A gas tube enters a vacuum chamber through this piece, which stands on a port flange and takes a two-ferrule compression nut. Heights are from the flange's sealing face.

- Flange: 18 mm hole from 3.9 to 6.9 mm, open to a welding torch at both ends. Its clamp fills the space up to 15 mm.
- Tube: 12.7 mm outside (12.83 at most), 10.22 mm inside; its end stops at 23.6 mm.
- Front ferrule: 15° cone, whose 13.8 mm nose rests at 33.6 mm on a seat at 20° to the axis.
- Nut: 3/4-20 UNEF, 17.7 mm bore beyond its thread. Its mouth starts at 28.95 mm, advances 1.59 mm, and needs another turn for remakes.
- Thrust 36 kN between seat and thread; tightening torque 74.5 N·m, with or without a second spanner.
- Vacuum-clean, to 150 °C.

At 36 kN the thread sees 36,000 / (π × 18.2 × 6.4 / 2) = 197 MPa in shear. Annealed 316L would yield, so the stock is cold-drawn 316L hexagon bar with a yield of 515 MPa (297 in shear), sawn and turned.

A 17.95 mm spigot, 3 mm long, fits the flange for welding. The 19 mm neck carries the spanner torque at 61 MPa where the weld has softened it, and lifts the 13/16 inch hexagon to 18.6 mm, clear of the clamp. The hexagon ends at 25.9 mm, which leaves the nut 1.15 turns after tightening.

The socket is 12.9 mm, and its shoulder stops the tube above a 10.4 mm passage. The 20° seat opens to 15 mm, then flares at 30° to 16.2 mm so that the rim's thin edge carries nothing. A 17.3 mm relief below the thread gives the tool its run-out. Thread, seat and socket are cut in one chucking to keep them concentric.

The model, in OpenSCAD:

```openscad
// Body.

$fn = 96;

FLANGE_H = 5.9;
BEAD_R = 1;
SPIGOT_HOLE_D = 18;  // the flange's hole, where the spigot is welded from both ends
SPIGOT_L = 3;
TUBE_BORE = 12.9;  // +-0.03, clears the largest tube of 12.83
THREAD_D = 19.05;
SEAT_D = 15;
SEAT_ANGLE = 20;
CHAMFER_ANGLE = 25;  // both ends of the hexagon, out past its corners
CHAMFER_D = 26;
SPIGOT_D = SPIGOT_HOLE_D - 0.05;
NECK_D = 19;
BODY_AF = 20.64;  // 13/16 inch
BODY_FACE_D = 20.2;
HEX_BOTTOM = 18.6;
HEX_TOP = 25.9;
RELIEF_D = 17.3;
RELIEF_R = 0.5;
THREAD_BOTTOM = 27.6;
THREAD_TOP = 35.3;
LEAD_IN = 0.5;  // chamfers at the thread's top and bottom
RUN_OUT = 0.8;
BODY_TOP = 36.3;
MOUTH_D = 16.2;  // flares away from the ferrule, so that its thin rim carries nothing
MOUTH_ANGLE = 30;
SOCKET_DEPTH = 12.7;  // ends in the tube stop
PASSAGE_D = 10.4;
eps = 0.01;

// How far a hexagon's chamfer falls from its round face out to diameter d.
function chamfer_drop(d, face_d) = (d - face_d) / 2 * tan(CHAMFER_ANGLE);

BEAD_TOP = FLANGE_H + BEAD_R;
SPIGOT_END = BEAD_TOP - SPIGOT_L;
SEAT_TOP = BODY_TOP - (MOUTH_D - SEAT_D) / 2 / tan(MOUTH_ANGLE);
SEAT_BOTTOM = SEAT_TOP - (SEAT_D - TUBE_BORE) / 2 / tan(SEAT_ANGLE);

// A length of hexagon bar, chamfered at both ends down to a round face.
module hexagon(across_flats, face_d, bottom, top) {
    drop = chamfer_drop(CHAMFER_D, face_d);
    intersection() {
        translate([0, 0, bottom - eps])
            linear_extrude(top - bottom + 2 * eps)
                circle(d = across_flats / cos(30), $fn = 6);
        rotate_extrude()
            polygon([
                [0, bottom], [face_d / 2, bottom], [CHAMFER_D / 2, bottom + drop],
                [CHAMFER_D / 2, top - drop], [face_d / 2, top], [0, top]
            ]);
    }
}

// Spigot, neck, filleted relief and thread.
module turned() {
    rotate_extrude()
        polygon(concat(
            [
                [0, SPIGOT_END], [SPIGOT_D / 2, SPIGOT_END], [SPIGOT_D / 2, BEAD_TOP],
                [NECK_D / 2, BEAD_TOP], [NECK_D / 2, HEX_TOP]
            ],
            [for (i = [0:12]) let (a = 270 - i * 7.5)
                [RELIEF_D / 2 + RELIEF_R + RELIEF_R * cos(a),
                 HEX_TOP + RELIEF_R + RELIEF_R * sin(a)]],
            [
                [RELIEF_D / 2, THREAD_BOTTOM], [THREAD_D / 2, THREAD_BOTTOM + RUN_OUT],
                [THREAD_D / 2, THREAD_TOP - LEAD_IN], [RELIEF_D / 2, THREAD_TOP],
                [RELIEF_D / 2, BODY_TOP], [0, BODY_TOP]
            ]
        ));
}

// Passage, tube socket, ferrule seat and mouth.
module bore() {
    rotate_extrude()
        polygon([
            [0, SPIGOT_END - eps], [PASSAGE_D / 2, SPIGOT_END - eps],
            [PASSAGE_D / 2, BODY_TOP - SOCKET_DEPTH], [TUBE_BORE / 2, BODY_TOP - SOCKET_DEPTH],
            [TUBE_BORE / 2, SEAT_BOTTOM], [SEAT_D / 2, SEAT_TOP],
            [MOUTH_D / 2 + eps * tan(MOUTH_ANGLE), BODY_TOP + eps], [0, BODY_TOP + eps]
        ]);
}

difference() {
    union() {
        turned();
        hexagon(BODY_AF, BODY_FACE_D, HEX_BOTTOM, HEX_TOP);
    }
    bore();
}
```
